- The turning face of a welding robot's wrist, to which tools are screwed.
- Datum: centre of the tool face; depths run back into the wrist.
- Tool face to ISO 9409-1-40-4-M6: four M6 on a 40 circle, a 6 H7 dowel hole on the same circle, a 25 H7 recess and a 50 h8 rim.
- A 50 mm lip seal runs at depth 10 to 14.
- A crossed roller bearing, 30 bore and 10 wide, begins at depth 16. A 3 mm disc behind it must clamp its inner ring.
- Behind the disc comes the gear's cup: 3 mm thick, 11 bore, six M3 screws on a 17 circle. It must run true.
- Loads: 8.9 N m of tilt; 18 N m of peak torque.
- Grease behind the seal; 1,500 a year.

One turned piece of C45 carries tool, seal, bearing and gear, so no joint between them can add runout. Steel suits the ground fits and the seal's lip.

The 50 mm rim is 15 mm long, so it serves the standard and the seal together. The M6 holes are blind, with 10 mm of thread, and no grease gets out through them. A 38 mm step behind the rim meets the bearing's inner ring and clears the outer one.

The bearing's seat is ground to 30.008 mm for a light press. It is 9.95 mm long against the bearing's 10 mm, so the disc bears on the ring and not on the flange. That holds only for a ring of full width, and one may be some 0.1 mm narrower. So each bearing is measured, and the flange's face behind the seat is ground until the ring stands 0.05 mm proud.

A pilot of 10.99 mm follows for the cup, with 0.01 mm of play, ground in the same set-up as the seat. Six M3 threads, 7 mm deep, surround it. Recess, dowel hole and M6 threads are also cut in one set-up.

CAD program (build123d, mm):

```python
"""Tool flange."""

import math
from dataclasses import dataclass
from build123d import *

PITCH = {2.5: 0.45, 3: 0.5, 4: 0.7, 5: 0.8, 6: 1, 8: 1.25, 10: 1.5, 12: 1.75, 16: 2}
TAP_DRILL = {2.5: 2.05, 3: 2.5, 4: 3.3, 5: 4.2, 6: 5, 8: 6.8, 10: 8.5, 12: 10.2, 16: 14}
WAYS = {"+X": (1, 0, 0), "-X": (-1, 0, 0), "+Y": (0, 1, 0), "-Y": (0, -1, 0), "+Z": (0, 0, 1), "-Z": (0, 0, -1)}


def facing(way, x=0, y=0, z=0):
    """A face that looks this way. Its first coordinate runs along y on faces that look along x, else along x."""
    return Plane((x, y, z), x_dir=(0, 1, 0) if "X" in way else (1, 0, 0), z_dir=WAYS[way])


def polar(radius, degrees, about=(0, 0)):
    return about[0] + radius * math.cos(math.radians(degrees)), about[1] + radius * math.sin(math.radians(degrees))


def bolt_circle(d, count, start=0):
    return [polar(d / 2, start + 360 * k / count) for k in range(count)]


def oblong(u0, u1, v0, v1, r):
    """A rectangle with round corners. Outlines are lists of circles (u, v, radius), anticlockwise; a negative radius is a hollow."""
    return [(u1 - r, v1 - r, r), (u0 + r, v1 - r, r), (u0 + r, v0 + r, r), (u1 - r, v0 + r, r)]


@dataclass
class Flat:
    """A milled face. over: how much stock may stand above it."""
    at: Plane
    span: tuple
    over: float = 6
    corner: float = 10
    open: bool = True  # nothing stands beside it, so the cutter may run out


@dataclass
class Bore:
    """A bore or, with no depth, a spot face. cored: the size of the hole that is there before."""
    at: Plane
    d: float
    depth: float = 0
    fit: bool = False  # H7, with a lead-in
    cored: float = 0
    over: float = 6
    lead: bool = True
    cutter: float = 20  # the largest that has room
    flare: tuple = None  # a taper at its mouth, down which an O-ring slides: rise in radius, length


@dataclass
class Holes:
    """A pattern of drilled holes. Tapped ones have the thread's size as d and its length as depth."""
    at: Plane
    spots: list
    d: float
    depth: float
    tapped: bool = False
    blind: bool = False
    reamed: bool = False
    counterbore: tuple = None
    countersink: float = 0
    cored: bool = False  # the hole is there when the piece comes to the mill
    over: float = 0.5

    @property
    def drill(self):
        return TAP_DRILL[self.d] if self.tapped else self.d - 0.2 * self.reamed

    @property
    def drill_depth(self):
        return self.depth + self.blind * (2 * PITCH[self.d] if self.tapped else 1.0 * self.reamed)

    def seats(self, lift=0):
        """Where the heads of its screws bear."""
        sunk = self.counterbore[1] if self.counterbore else 0
        return [self.at.location * Pos(u, v, lift - sunk) for u, v in self.spots]


def tapped(at, spots, size, depth, blind=True, **more):
    return Holes(at, spots, size, depth, tapped=True, blind=blind, **more)


@dataclass
class Slot:
    """A short slot along u. It fits a dowel by its flanks, and leaves it free by so much each way."""
    at: Plane
    width: float
    depth: float
    free: float = 1

    @property
    def outline(self):
        return [(u, 0, self.width / 2) for u in (-self.free, self.free)]


@dataclass
class Round:
    """A turned shape along z from start: steps (diameter, z at which it ends) outside and inside, with chamfered edges."""
    start: float
    outside: list
    inside: list = ()
    edge: float = 0.4
    nose: tuple = None  # a taper on its far end, over which a seal's lip slides: fall in radius, length
    foot: tuple = None  # the same on its near end

    @property
    def end(self):
        return self.outside[-1][1]

    def line(self, steps, side):
        points, z = [], self.start
        for k, (d, to) in enumerate(steps):
            rises = [side * (d - steps[n][0]) / 2 if 0 <= n < len(steps) else self.edge for n in (k - 1, k + 1)]
            first, last = (min(self.edge, max(rise, 0)) * (side > 0 or d >= 10) for rise in rises)
            for point in ((d / 2 - side * first, z), (d / 2, z + first), (d / 2, to - last), (d / 2 - side * last, to)):
                if not points or math.dist(point, points[-1]) > 1e-6:
                    points.append(point)
            z = to
        if self.nose and side > 0:
            points[-2:] = [(d / 2, z - self.nose[1]), (d / 2 - self.nose[0], z)]
        if self.foot and side > 0:
            points[:2] = [(steps[0][0] / 2 - self.foot[0], self.start), (steps[0][0] / 2, self.start + self.foot[1])]
        return points

    @property
    def profile(self):
        return self.line(self.outside, 1) + (self.line(self.inside, -1)[::-1] or [(0, self.end), (0, self.start)])


TIGHT = 0.008
CLOSE = 0.01
NIP = 0.05
CUP_BOSS = (23, 11, 3)
CUP_SPOTS = bolt_circle(17, 6)
ROLLER_BEARING = (30, 55, 10)


def zero_mark(at, spot=(0, 0)):
    """One of two dimples that stand side by side at an axis's zero. They tell the motor's turn, and the encoder the rest"""
    return Holes(at, [spot], 2.5, 1.5, blind=True, over=1.5)


J6_SEAL = (50, 58, 4)
FLANGE_MARK = zero_mark(facing("-Y", 0, -J6_SEAL[0] / 2, -6))
TOOL_FLANGE = Round(-32, [(CUP_BOSS[1] - CLOSE, NIP - 26), (ROLLER_BEARING[0] + TIGHT, -16), (38, -15), (50, 0)], edge=0.4)
TOOL_RECESS, TOOL_SPOTS, TOOL_DOWEL = (25, 5), bolt_circle(40, 4, 45), [(0, 20)]
TOOL_CUTS = [Bore(facing("+Z"), *TOOL_RECESS, fit=True, over=0.5), tapped(facing("+Z"), TOOL_SPOTS, 6, 10), Holes(facing("+Z"), TOOL_DOWEL, 6, 7, blind=True, reamed=True),
             tapped(facing("-Z", z=TOOL_FLANGE.outside[0][1]), CUP_SPOTS, 3, 7)]


def tangents(circles, inset=0):
    """For each circle of an outline: where the outline meets it, the middle of its arc, where it leaves, and its radius."""
    circles = [(u, v, r - inset) for u, v, r in circles]
    normals = []
    for (u, v, r), (p, q, s) in zip(circles, circles[1:] + circles[:1]):
        normals.append(math.degrees(math.atan2(q - v, p - u) - math.acos((r - s) / math.hypot(p - u, q - v))))
    arcs = []
    for k, (u, v, r) in enumerate(circles):
        turn = (normals[k] - normals[k - 1]) % 360 - 360 * (r < 0)
        arcs.append((*[polar(r, normals[k - 1] + turn * part, (u, v)) for part in (0, 0.5, 1)], r))
    return arcs


def outline(circles, at=Plane.XY, inset=0):
    """The closed line that runs round a list of circles."""
    if len(circles) == 1:
        return at * Pos(*circles[0][:2]) * Wire.make_circle(circles[0][2] - inset)
    arcs, edges = tangents(circles, inset), []
    for (a, middle, b, r), following in zip(arcs, arcs[1:] + arcs[:1]):
        if r:
            edges.append(Edge.make_three_point_arc(a, middle, b))
        edges.append(Edge.make_line(b, following[0]))
    return at * Wire(edges)


def prism(circles, at, height):
    return Solid.extrude(Face(outline(circles, at)), at.z_dir * height)


def revolved(profile, at=Plane.XY):
    """A profile of points (radius, z) turned about a plane's normal."""
    return at * Solid.revolve(Face(Wire.make_polygon([(r, 0, z) for r, z in profile])), 360, Axis.Z)


def cutters(cut):
    """What one machining feature takes away."""
    if isinstance(cut, Flat):
        return [prism(oblong(*cut.span, cut.corner), cut.at, cut.over)]
    if isinstance(cut, Slot):
        return [prism(cut.outline, cut.at, -cut.depth)]
    r = cut.d / 2
    if isinstance(cut, Bore):
        wide, long = cut.flare or (0.4, 0.4)
        mouth = [(r, -long), (r + wide, 0), (r + wide, cut.over)] if cut.flare or cut.fit and cut.lead else [(r, cut.over)]
        return [revolved([(0, -cut.depth), (r, -cut.depth), *mouth, (0, cut.over)], cut.at)]
    if cut.blind:
        core = cut.drill / 2
        profile = [(0, -cut.drill_depth - core * math.tan(math.radians(20))), (core, -cut.drill_depth), (core, -cut.depth), (r, -cut.depth)]
    else:
        profile = [(0, -cut.depth - 0.2), (r, -cut.depth - 0.2)]
    if cut.counterbore:
        profile += [(r, -cut.counterbore[1]), (cut.counterbore[0] / 2, -cut.counterbore[1])]
    if cut.countersink:
        profile += [(r, r - cut.countersink / 2), (cut.countersink / 2, 0)]
    tool = revolved(list(dict.fromkeys([*profile, (profile[-1][0], cut.over), (0, cut.over)])))
    return [cut.at.location * Pos(u, v) * tool for u, v in cut.spots]


def machine(*cuts):
    """Cuts faces, bores and holes into the part that is being built."""
    for cut in cuts:
        add(cutters(cut), mode=Mode.SUBTRACT)


def turned(shape, *cuts):
    with BuildPart() as piece:
        with BuildSketch(Plane.XZ):
            Polygon(*shape.profile, align=None)
        revolve(axis=Axis.Z)
        machine(*cuts)
    return piece.part


def point(frame, x=0, y=0, z=0):
    return [round(v, 3) for v in (frame * Pos(x, y, z)).position]


result = turned(TOOL_FLANGE, *TOOL_CUTS, FLANGE_MARK)
```
